A serving tray stands out in front of a slim mast on an indoor robot, held by one arm on each side of the mast; this is the left one, five a year. Take the tray's flat underside and the mast's centre line as datum. The mast's left face is 20 mm deep from front to back and 20 mm left of its centre. It has M5 through-bolts on its centre line, 22, 180 and 235 mm down. The tray has two M4 studs pointing down for this arm, 48 mm left of the mast's centre, 112 and 312 mm ahead of it. With a full load set off to one side, each stud presses down with 75 N. Below the tray there is free space for 290 mm. The mast is slender, so the arm should stiffen it as far down as the bolts allow.

The arm needs an upright face against the mast and a level one under the tray, so it is one sheet with one bend: aluminium 5052-H32, 3 mm, laser-cut.

The upright cheek is 250 mm deep at the mast and takes all three bolts. That stiffens the mast down to the lowest one, and spreads the tray's moment over 213 mm of bolt spacing. Forward it tapers to 22 mm, as the moment falls toward the tip. Four round windows lighten it.

The flange turns outward, 40 mm wide, because the studs lie 28 mm outside the mast's face. A stud's 75 N at about 22 mm from the bend puts some 22 MPa on the 3 mm flange, taking 50 mm of its length as working.

The arm ends 20 mm beyond the front stud. Its rear edge is flush with the back of the mast.

The model, in build123d:

```python
"""Left tray arm. Origin on the mast's left face, midway between its front and back, level with the tray's underside; x points left, away from the mast, -y forward and z up."""

from build123d import *

CLEAR = {2.5: 2.8, 3: 3.4, 4: 4.5, 5: 5.5, 6: 6.6}
SHEET_T = 3  # inside radius the same
GRID = 20
MAST_Y = 217
TRAY_Y = 5
TRAY_ARM_FRONT, TRAY_ARM_ROOT, TRAY_ARM_TIP, TRAY_ARM_W = -115, 250, 22, 40
TRAY_ARM_HOLES, TRAY_STUD_X, TRAY_STUD_Y = (22, 180, 235), 48, 100
TRAY_ARM_WINDOWS = [(-72, 70, 90), (-54, 156, 44), (-162, 58, 68), (-234, 42, 40)]  # y from the mast's centre line (minus is forward), down, diameter


def aim(point, way):
    """A place whose z axis points that way."""
    return Location(Plane(origin=point, z_dir=way))


def folded(path, t, radius=None):
    """Section of a bent sheet: path is one of its faces, the metal lies to the left, the inside radius is t unless given."""
    points = [Vector(p) for p in path]
    ways = [(b - a).normalized() for a, b in zip(points, points[1:])]
    lefts = [Vector(-w.Y, w.X) for w in ways]
    other = [p + (a + b) * (t / (1 + a.dot(b))) for p, a, b in zip(points, lefts[:1] + lefts, lefts + lefts[-1:])]
    with BuildSketch() as section:
        Polygon(*points, *reversed(other), align=None)
        for k in range(1, len(points) - 1):
            inner, outer = (other[k], points[k]) if ways[k - 1].cross(ways[k]).Z > 0 else (points[k], other[k])
            fillet(section.vertices().sort_by_distance(inner)[0], radius or t)
            fillet(section.vertices().sort_by_distance(outer)[0], (radius or t) + t)
    return section.sketch


back, front = GRID / 2, TRAY_ARM_FRONT - MAST_Y
with BuildPart() as arm:
    extrude(Plane.XZ.offset(-back) * folded([(TRAY_ARM_W, 0), (0, 0), (0, -TRAY_ARM_ROOT)], SHEET_T), back - front, dir=(0, -1, 0))
    with BuildSketch(Plane.YZ) as outline:
        Polygon((back, 0), (front, 0), (front, -TRAY_ARM_TIP), (-GRID, -TRAY_ARM_ROOT), (back, -TRAY_ARM_ROOT), align=None)
        fillet(outline.vertices().sort_by(Axis.Y)[:3], 6)
    extrude(amount=TRAY_ARM_W, mode=Mode.INTERSECT)
    fillet(arm.edges().filter_by(Axis.Z).group_by(Axis.X)[-1], 8)
    with Locations(*[aim((SHEET_T, 0, -down), (1, 0, 0)) for down in TRAY_ARM_HOLES]):
        Hole(CLEAR[5] / 2, SHEET_T)
    for y, down, d in TRAY_ARM_WINDOWS:
        with Locations(aim((SHEET_T, y, -down), (1, 0, 0))):
            Hole(d / 2, SHEET_T)
    with Locations(*[(TRAY_STUD_X - GRID, TRAY_Y - MAST_Y + side * TRAY_STUD_Y, 0) for side in (-1, 1)]):
        Hole(CLEAR[4] / 2, SHEET_T)

result = arm.part
```
